This is the floor of a 500 kg shelf-carrying robot, 800 a year, measured from the centre between its drive wheels (x left, y to the tail); it holds two lift seats in line while they pass the payload to wheels and casters. A band, 666 by 866 mm inside, surrounds it; the seats stand at x ±215 on M8 screws at y −245, −125, 34, 158, 202 and 8 mm dowels at y −205, 180, and a crank seat on M8 at x 66, 100, y 80, 112. Buffers and spring rods need M6 at x ±257, y −335, 146, 175, the tail's bracket M5 at x ±188, y 386, 410, its contact block M5 screws at (±42, 423), and the electrics 39 M4 and four M3 by their layout, while wheels 200 by 50 leave sideways at x ±295, casters sweep 132 mm circles at (±170, −362), (±180, 305), a camera looks down at the centre, and a speaker sounds down at (302, −208). Rockers, 12 thick from x ±251 outward, carry the wheels and the front casters; they swing 2° either way and dip 6.4 mm below the floor's top beside the wheels.

The plate must locate many things and let wheels, casters and a camera through, so one flat laser-cut sheet does most of the work. I use 6 mm S355, which gives an M6 thread one diameter of length and can be welded to the band and ribs.

The caster wells are 140 across, 4 mm clear all round at the tail. At the nose a round well would just break through the plate's edge and leave two thin points, so the front wells open wide to the band. The band passes only 2.8 mm from the casters' sweep there, and about 1.7 mm when a rocker swings fully. The wheel wells also run out to the edge, 196 long, so that a wheel can leave sideways. The camera's window is 80 by 44.

Screws for the seats pass up through 9 mm holes, and everything screwed down from above gets a tapped hole. The four dowel holes are reamed after welding, because the heat would move them. Edges that a finger can reach have a 0.3 chamfer, and the plate is powder coated.

The part in CadQuery (millimetres):

```python
"""Base plate; x and y count from the centre between the drive wheels, z up from the plate's underside."""

from math import cos, radians, sin
import cadquery as cq

HALF_W = 350
HALF_L = 450
NOSE_R, NOSE_ANGLE, FLANK_R = 60, 24, 260
FLANK_C = (HALF_W - FLANK_R, HALF_L - NOSE_R - (FLANK_R - NOSE_R) * cos(radians(NOSE_ANGLE)))
NOSE_C = (FLANK_C[0] + (FLANK_R - NOSE_R) * sin(radians(NOSE_ANGLE)), HALF_L - NOSE_R)
WALL = 3
PANEL_INSET = 9
BASE_T = 6
RIM_INSET = PANEL_INSET + WALL
RIM_T = 5
GATE_HALF = 98
CASTER_X = 180
CASTER_Y = 305
CASTER_WELL = 140
NOSE_CASTER, WELL_MOUTH = (170, -362), (100, 14)  # as far forward as they can swivel; their wells' width and bearing where they open to the rim
PAD_HALF = 71
RIB_YS = (34, 158)
SEAT_X = 205
SEAT_T = 20
SEAT_FOOT_YS = (-245, -125, *RIB_YS, 202)
SEAT_DOWEL_YS = (-205, 180)
DOWEL_D = 8
EDGE_BREAK = 0.3  # the chamfer on cut edges that a finger reaches
SEAT_OUT, SEAT_MID = SEAT_X + SEAT_T, SEAT_X + SEAT_T / 2
WHEEL_W = 50
HALF_TRACK = 295
ROCKER_X = CASTER_X + PAD_HALF
ROCKER_T = 12
BUFFER_X = ROCKER_X + ROCKER_T / 2
BUFFER_YS = (-335, 146)
SPRING_Y = 175
CRANK_AXIS = (96, 90)
HOUSING_X = 54
HOUSING_FEET = [(x, y) for x in (12, 46) for y in (-16, 16)]
PORTAL_FEET = [(x, y) for x in (-188, 188) for y in (386, 410)]
BRACKET_X = 48
BRACKET_FOOT = 22
CAMERA_WELL = (80, 44)
TRAY_SCREW_X, TRAY_SCREW_YS, COMPUTER_Y = 91, (-396, -340), -320
DISTRIBUTOR_AT = (-6, 194)
DISTRIBUTOR_BOLTS = (106, 42)
BLOCK_Y = 415
BLOCK_STEP_Y = 431
BLOCK_SCREW_X = 42
UNITS = {"drive": ([(112, -92, 0), (-112, -92, 0)], 78), "resistor": ([(104, -151, 0)], 76), "contactor": ([(45, 305, 90), (-45, 305, 90)], 34),
         "fuse": ([(110, 392, 0)], 44), "converter": ([(-126, 194, 0)], 52), "relay": ([(-105, -200, 0)], 56),
         "speaker": ([(302, -208, 90)], 42), "computer": ([(0, COMPUTER_Y, 90)], 58),
         "diode": ([(-110, 392, 0)], 44), "tap fuse": ([(-80, 305, 90), (80, 305, 90)], 26)}
BASE_CLAMPS = [(193, -20), (-193, 110), (-193, -20), (-193, -160), (0, -160), (0, 336)]
PILLAR = (94, -212)
CLEAR = {3: 3.4, 4: 4.5, 5: 5.5, 6: 6.6, 8: 9, 10: 11, 12: 13.5}
SIDES = (1, -1)


def grid_points(width, length):
    return [(x * width / 2, y * length / 2) for x in SIDES for y in SIDES]


def on_arc(centre, radius, angle):
    """A point of the outline's arcs; the angle counts from the end toward the flank."""
    return centre[0] + radius * sin(radians(angle)), centre[1] + radius * cos(radians(angle))


def plan(inset):
    """A plate with the body's outline, drawn in by inset."""
    quarter = cq.Workplane("XY").lineTo(0, HALF_L - inset).lineTo(NOSE_C[0], HALF_L - inset)
    for centre, radius, start, end in ((NOSE_C, NOSE_R, 0, NOSE_ANGLE), (FLANK_C, FLANK_R, NOSE_ANGLE, 90)):
        quarter = quarter.threePointArc(*[on_arc(centre, radius - inset, a) for a in ((start + end) / 2, end)])
    quarter = quarter.lineTo(HALF_W - inset, 0).close().extrude(BASE_T)
    return quarter.mirror("YZ", union=True).mirror("XZ", union=True)


def unit_screws():
    return [(x + side * half * cos(radians(turn)), y + side * half * sin(radians(turn)))
            for places, half in UNITS.values() for x, y, turn in places for side in SIDES]


def base_threads():
    """Size and place of each tapped hole in the base plate."""
    return {3: [(DISTRIBUTOR_AT[0] + x, DISTRIBUTOR_AT[1] + y) for x, y in grid_points(*DISTRIBUTOR_BOLTS)],
            4: [*unit_screws(), *bracket_feet(), *BASE_CLAMPS, PILLAR],
            5: PORTAL_FEET, 6: [(side * BUFFER_X, y) for side in SIDES for y in (*BUFFER_YS, SPRING_Y)]}


def base_bolts():
    """Size and place of each screw that passes up through the base plate."""
    return {8: seat_feet() + housing_feet(), 5: block_feet()}


def seat_feet():
    return [(side * SEAT_MID, y) for side in SIDES for y in SEAT_FOOT_YS]


def seat_dowels():
    return [(side * SEAT_MID, y) for side in SIDES for y in SEAT_DOWEL_YS]


def housing_feet():
    return [(HOUSING_X + x, CRANK_AXIS[0] + y) for x, y in HOUSING_FEET]


def block_feet():
    return [(side * BLOCK_SCREW_X, (BLOCK_Y + BLOCK_STEP_Y) / 2) for side in SIDES]


def tray_feet():
    """Screws of the control board's tray; the rear pair holds the board's cover too."""
    return [(side * TRAY_SCREW_X, y) for y in TRAY_SCREW_YS for side in SIDES]


def bracket_feet():
    return [(side * (BRACKET_X + BRACKET_FOOT / 2), 0) for side in SIDES] + tray_feet()


def caster_points():
    return [(side * x, y) for x, y in (NOSE_CASTER, (CASTER_X, CASTER_Y)) for side in SIDES]


def base_blank():
    """The plate with its large openings."""
    inner, step, outer = SEAT_OUT + 6, HALF_TRACK - WHEEL_W / 2 - 4, HALF_W + 20
    well = [(inner, -62), (step, -62), (step, -GATE_HALF), (outer, -GATE_HALF), (outer, GATE_HALF), (step, GATE_HALF), (step, 62), (inner, 62)]
    blank = plan(RIM_INSET + RIM_T)
    blank = blank.cut(cq.Workplane("XY").pushPoints(caster_points()).circle(CASTER_WELL / 2).extrude(BASE_T))
    for side in SIDES:
        mouth = (
            cq.Workplane("XY")
            .transformed(offset=(side * NOSE_CASTER[0], NOSE_CASTER[1], 0), rotate=(0, 0, side * WELL_MOUTH[1]))
            .center(0, -CASTER_WELL / 2)
            .rect(WELL_MOUTH[0], CASTER_WELL)
            .extrude(BASE_T)
        )
        blank = blank.cut(mouth)
    wheel_well = cq.Workplane("XY").polyline(well).close().extrude(BASE_T).edges("|Z").fillet(14)
    for turn in (0, 180):
        blank = blank.cut(wheel_well.rotate((0, 0, 0), (0, 0, 1), turn))
    blank = blank.cut(cq.Workplane("XY").rect(*CAMERA_WELL).extrude(BASE_T).edges("|Z").fillet(10))
    speaker_x, speaker_y, _ = UNITS["speaker"][0][0]
    slots = cq.Workplane("XY", origin=(speaker_x, speaker_y, 0)).rarray(1, 12, 1, 3).slot2D(22, 6).extrude(BASE_T)  # sound slots
    return blank.cut(slots)


base = base_blank().faces("|Z").edges().chamfer(EDGE_BREAK)
for size, points in base_bolts().items():
    base = base.faces(">Z").workplane(origin=(0, 0, 0)).pushPoints(points).hole(CLEAR[size])
base = base.faces(">Z").workplane(origin=(0, 0, 0)).pushPoints(seat_dowels()).cskHole(DOWEL_D, DOWEL_D + 1, 90)
for size, points in (base_threads() | {DOWEL_D: seat_dowels()}).items():
    # seen from below, y runs the other way
    base = (
        base.faces("<Z").workplane(origin=(0, 0, 0))
        .pushPoints([(x, -y) for x, y in points])
        .cskHole(size, size + 2 * EDGE_BREAK, 90)
    )

result = base
```
